This piece ties a laser to a fibre port, and its fit decides how much light gets through. The rear face is the datum, with positions forward in mm.

- A ceramic fibre stub, 2.499 across and 7.5 long with tapered ends, must be held without glue, its front end at 8.0.
- A split sleeve, 3.2 outside, slides over the stub and rests at 3.8.
- A nut, M6 × 0.5 with 3.55 of thread, tightens against a face at 1.0 with 0.15 N m.
- A stainless sleeve, 8 outside and 6.8 inside, is slid across the rear face to centre the beam, then laser welded there. The focused beam arrives through it.
- Two plastic shells hold the piece in a slot 12.4 across and 1.2 to 1.4 wide. A rib 1.9 wide reaches in to 5.0 from the axis to stop rotation.

Make 50,000 a year.

Welding comes first: stainless 304 joins cleanly to the sleeve, where a free-cutting grade could crack. The piece is turned from bar, with the thread and the stub's seat cut in one chucking so that they run true.

A flange 12 across and 1 thick gives the sleeve room to move and fits the shells' slot. Its notch, 2 wide, drops over the rib. The nut's torque puts about 150 / 5.5 = 27 N on it.

The seat is reamed to 2.485 H7, which presses the 2.499 stub by 4 to 14 microns. A 30° lead-in starts it. The stub stops on a shoulder at 0.5, which puts its front end at 8.0; a 1.5 hole behind lets the beam in. The last 0.25 before the shoulder is only drilled, as the reamer cannot cut to the floor.

The boss ends at 3.8 as the split sleeve's stop. A relief behind its thread lets the nut seat on the flange.

The model, in FreeCAD:

```python
"""Receptacle."""

from math import radians, tan
import FreeCAD as App
import Part
from FreeCAD import Vector

FERRULE_D = 2.5
STUB_PRESS = 0.015  # the stub is a ferrule of 2.499, tight in any seat that is reamed to H7
BEAM_D, STUB_FLOOR, STUB_DRILL, UNREAMED, STUB_MOUTH = 1.5, 0.5, 2.3, 0.25, 2.8  # the stub's seat
FLANGE_D = 12
FLANGE_T = 1
KEYWAY_W, KEYWAY_AT = 2, 5.3  # a notch through the flange's rim takes the nut's torque
PORT_THREAD = 6
BOSS_L = 2.8
RELIEF_D = 5.3
RELIEF_W = 1.1


def turned(points):
    """A round piece about Z, from (diameter, z) corners."""
    corners = [Vector(d / 2, 0, z) for d, z in points]
    profile = Part.Face(Part.makePolygon(corners + corners[:1]))
    return profile.revolve(Vector(0, 0, 0), Vector(0, 0, 1), 360)


tip, root, bore, reamed = FLANGE_T + BOSS_L, FLANGE_T + RELIEF_W, FERRULE_D - STUB_PRESS, STUB_FLOOR + UNREAMED
lead_in = (STUB_MOUTH - bore) / 2 / tan(radians(30))
receptacle = turned([(BEAM_D, 0), (FLANGE_D, 0), (FLANGE_D, FLANGE_T), (RELIEF_D, FLANGE_T), (RELIEF_D, root), (PORT_THREAD, root),
                     (PORT_THREAD, tip - 0.3), (PORT_THREAD - 0.6, tip), (STUB_MOUTH, tip), (bore, tip - lead_in), (bore, reamed),
                     (STUB_DRILL, reamed), (STUB_DRILL, STUB_FLOOR), (BEAM_D, STUB_FLOOR)])

r = KEYWAY_W / 2
start, end = Vector(KEYWAY_AT, r, 0), Vector(KEYWAY_AT, -r, 0)
round_end = Part.Arc(start, Vector(KEYWAY_AT - r, 0, 0), end).toShape()
sides = Part.makePolygon([end, Vector(KEYWAY_AT + 2, -r, 0), Vector(KEYWAY_AT + 2, r, 0), start])
keyway = Part.Face(Part.Wire([round_end] + sides.Edges)).extrude(Vector(0, 0, FLANGE_T))

result = receptacle.cut(keyway)
Part.show(result)
```
